Soft-looking side pads clip onto a kiosk's body by ball studs. The pad is a hollow ABS shell with a 2 mm wall, too thin for a thread, so each stud needs a small solid piece inside it. We use 240 a year.

Take the stud's axis as datum. The pad's inner face is flat for at least 20 mm all round, and a seat 0.5 mm deep can be routed there to suit your outline. From that seat's floor to the rim of the stud's rubber grommet on the body there are 6.3 mm; the piece must land on the rim, with the stud's shoulder level with it, as the stud's 5 mm neck fills the grommet's 5 mm bore. The stud has an M4 thread, 5 mm long, and is pulled out whenever the pad comes off for service, so the thread must last. Dry, indoors.

The block is bonded into an ABS pad, so ABS is the natural choice: one solvent or adhesive suits both. I saw it from round-edged flat bar and drill it, which needs no tool for 240 pieces.

Its height is the whole gap, 6.3 mm, so the block's face lands on the grommet's rim. The stud's shoulder bears on the insert, flush with that face, and its neck goes on into the grommet. In plan it is 20 x 16 mm, well inside the flat area, with a good bond face for the pull of unclipping. The 3.2 mm corner radius lets it drop into a seat that a router bit can cut.

A thread in bare ABS would wear, so a 5 mm hole takes a heat-set M4 insert 6 mm long. The hole goes right through, and at least 5.5 mm of plastic surrounds it.

The part in CadQuery (millimetres):

```python
"""Pad block."""

import cadquery as cq

INSERT_D = 5
BLOCK_R = 3.2
PAD = (600, 120, 9)
PAD_T = 2
PAD_SEAT = 0.5
GROMMET_RIM = 1.2
PAD_BLOCK = (20, 16, PAD[2] - PAD_T + PAD_SEAT - GROMMET_RIM)


result = (
    cq.Workplane("XY")
    .box(*PAD_BLOCK, centered=(True, True, False))
    .edges("|Z")
    .fillet(BLOCK_R)
    .faces(">Z")
    .workplane()
    .hole(INSERT_D)
)
```
